This insulating piece carries an encoder's contacts and bears its rotor. Heights are from the board, on which it stands; x and y from the shaft axis.

- Rotor: hub 4.2 mm, resting at 3.45; disc underside 4.0, sweeping 4.47 mm radius. Hub play 0.05 mm.
- Button, 3.05 mm, slides below the hub.
- Snap dome, 8.5 mm, top at 3.01, on a switch base with its top at 2.75, a cross of 12.6 x 6.5 and 9.0 x 9.9 mm.
- Zinc flange above 4.2, with 1.2 mm holes 1 mm deep at (4.6, 3.7) and (-4.6, -3.7), and a recess 0.3 mm deep beyond x 5.6, 7.6 mm wide.
- Steel straps at x ±3.4, 2.2 mm wide, inner faces y ±5.25.
- Three bronze strips, 0.15 mm thick and 1.7 mm wide, tops at 3.5, leaving at +x at y 0 and ±2.5. Their fingers (y ±3.5 and 2.6, x -0.7 to 4.1) are bent up after moulding.

Leads are soldered. Plan limit 13 x 12 mm. 1,000,000 yearly.

Bearing and contacts must share one piece, or their errors add up in the signal. I mould it in glass-filled PBT round the flat strips; it stands the soldering.

The body is 12.6 x 11.5 mm. A stepped bore does two jobs: 4.25 mm for the hub, then 3.2 mm for the button, and the step at 3.45 carries the rotor. A 9.2 mm recess clears the disc, and 7 mm of room is left over the dome.

Windows run right through at the fingers, so that tools can bend them afterwards. They open part of the bearing's wall and take a 0.1 mm flat off one peg.

Two tapered pegs, 1.2 mm at the root, centre the flange. A rib 0.3 mm high enters its recess. Grooves 2.4 mm wide pass the straps. Four posts at the corners, on feet 1.4 mm square, stand on the board and straddle the switch base.

Ordinary moulding tolerance on the bore is larger than the hub's play, so the mould needs tuning here.

The model, in FreeCAD:

```python
"""Contact base."""

from math import radians, sin

import FreeCAD as App
import Part
from FreeCAD import Vector

LEAD_PITCH = 2.5
FLANGE_L = 13.2
FLANGE_Z = 4.2
RIB_X, RIB_W, RIB_H = 5.7, 7.4, 0.3
CHAMBER_D = 9.2
PEGS, PEG_D, PEG_H = [(-4.6, -3.7), (4.6, 3.7)], 1.2, 0.8
FIT = 0.1
CLOSE = 0.05  # whole gap between the hub and its bearing
PULSES = 15
ROTOR_Z = 4.0
HUB_D = 4.2
HUB_BORE = 3.2
HUB_L = 0.55
BASE_L = 12.6
BASE_W = 11.5
SPLIT_Z = 2.75
SEAM = 0.05
FOOT_X, FOOT_Y, FOOT_W, POST_W, POST_Z = 5.4, 4.15, 1.4, 1.6, 1.0
SKIRT_Y, SKIRT_Z = 5.05, 1.1
FLOOR_Z, FLOOR_TOP, VAULT_D = 3.05, ROTOR_Z - FIT, 7  # the floor that carries the rotor's bearing
WINDOWS = [(-1.2, 4.1, -4, -2.9), (-1.2, 4.1, 2.1, 4), (-1.2, 1.2, 0, 4)]  # (x0, x1, y0, y1) round the wipers
STRIP_T, STRIP_W = 0.15, 1.7
TERMINAL_Z = 3.5  # top face
ANCHOR_X, BAR_X = 5.4, 4.5
WIPER_W, WIPER_ROOT = 0.4, 3.6  # formed through the windows after moulding
TRACK_R, COMMON_Y = 3.5, 2.6
WIPER_ANGLE = 7.75 * 360 / PULSES / 2  # A and B lie 7 3/4 pulses apart
WIPER_Y = TRACK_R * sin(radians(WIPER_ANGLE))
STRAP_X = 3.4
STRAP_Y = 5.25
STRAP_W = 2.2


def block(x, y, z, length, width, height):
    """Block that stands on z, centred on (x, y)."""
    return Part.makeBox(length, width, height, Vector(x - length / 2, y - width / 2, z))


def round_corners(shape, radius):
    """Fillet the upright edges of a block."""
    upright = [e for e in shape.Edges if abs(e.tangentAt(e.FirstParameter).z) > 0.9]
    return shape.makeFillet(radius, upright)


def four(x, y):
    """The points (x, y) in all four quadrants."""
    return [(-x, -y), (-x, y), (x, -y), (x, y)]


def rectangles(spans, z, height):
    """Blocks of one height that stand on z, over the rectangles (x0, x1, y0, y1)."""
    return [Part.makeBox(x1 - x0, y1 - y0, height, Vector(x0, y0, z)) for x0, x1, y0, y1 in spans]


def wiper_plan(lead_y, wiper_y, bar_x):
    """Plan of an encoder terminal as rectangles (x0, x1, y0, y1): wiper's root, cross bar, wide strip."""
    ys = (wiper_y - WIPER_W / 2, wiper_y + WIPER_W / 2, lead_y - STRIP_W / 2, lead_y + STRIP_W / 2)
    return [(WIPER_ROOT, bar_x, *ys[:2]), (bar_x, bar_x + WIPER_W, min(ys), max(ys)), (bar_x, FLANGE_L, *ys[2:])]


TERMINAL_A = wiper_plan(-LEAD_PITCH, -WIPER_Y, ANCHOR_X)
TERMINAL_B = wiper_plan(LEAD_PITCH, WIPER_Y, ANCHOR_X)
TERMINAL_C = wiper_plan(0, COMMON_Y, BAR_X)


def flange(inset, top):
    """The body from the split up to top, with grooves for the straps."""
    height = top - SPLIT_Z
    grooves = [
        block(x, y, SPLIT_Z, STRAP_W + 2 * FIT, BASE_W - 2 * (STRAP_Y - FIT), height)
        for x, y in four(STRAP_X, BASE_W / 2)
    ]
    body = block(0, 0, SPLIT_Z, BASE_L, BASE_W - 2 * inset, height)
    return round_corners(body, 0.6).cut(grooves)


# it steps in at the mould's seam
base = flange(0, TERMINAL_Z - STRIP_T).fuse(flange(SEAM, FLANGE_Z))

# Recess for the rotor, bearing for its hub, guide for the button, room over the dome
for diameter, z, top in (
    (CHAMBER_D, FLOOR_TOP, FLANGE_Z),
    (HUB_D + CLOSE, ROTOR_Z - HUB_L, FLOOR_TOP),
    (HUB_BORE, FLOOR_Z, FLOOR_TOP),
    (VAULT_D, SPLIT_Z, FLOOR_Z),
):
    base = base.cut(Part.makeCylinder(diameter / 2, top - z, Vector(0, 0, z)))

for z, width in ((POST_Z, POST_W), (0, FOOT_W)):  # corner posts, and the feet under them
    base = base.fuse(
        [round_corners(block(x, y, z, width, width, SPLIT_Z - z), 0.3) for x, y in four(FOOT_X, FOOT_Y)]
    )

# skirts between the straps
skirt_y = (SKIRT_Y + BASE_W / 2) / 2
base = base.fuse(
    [
        block(0, y, SKIRT_Z, 2 * (STRAP_X - FIT) - STRAP_W, BASE_W / 2 - SKIRT_Y, SPLIT_Z - SKIRT_Z)
        for y in (-skirt_y, skirt_y)
    ]
)

base = base.fuse(rectangles([(RIB_X, BASE_L / 2, -RIB_W / 2, RIB_W / 2)], FLANGE_Z, RIB_H))

for x, y in PEGS:  # their roots centre the flange over the bearing
    base = base.fuse(Part.makeCone(PEG_D / 2, PEG_D / 2 - FIT, PEG_H, Vector(x, y, FLANGE_Z)))

# the windows run up past the pegs, so that their steel draws
base = base.cut(rectangles(WINDOWS, SPLIT_Z, FLANGE_Z + PEG_H - SPLIT_Z))

for plan in (TERMINAL_A, TERMINAL_B, TERMINAL_C):
    base = base.cut(rectangles(plan, TERMINAL_Z - STRIP_T, STRIP_T))

result = base.removeSplitter()
Part.show(result)
```
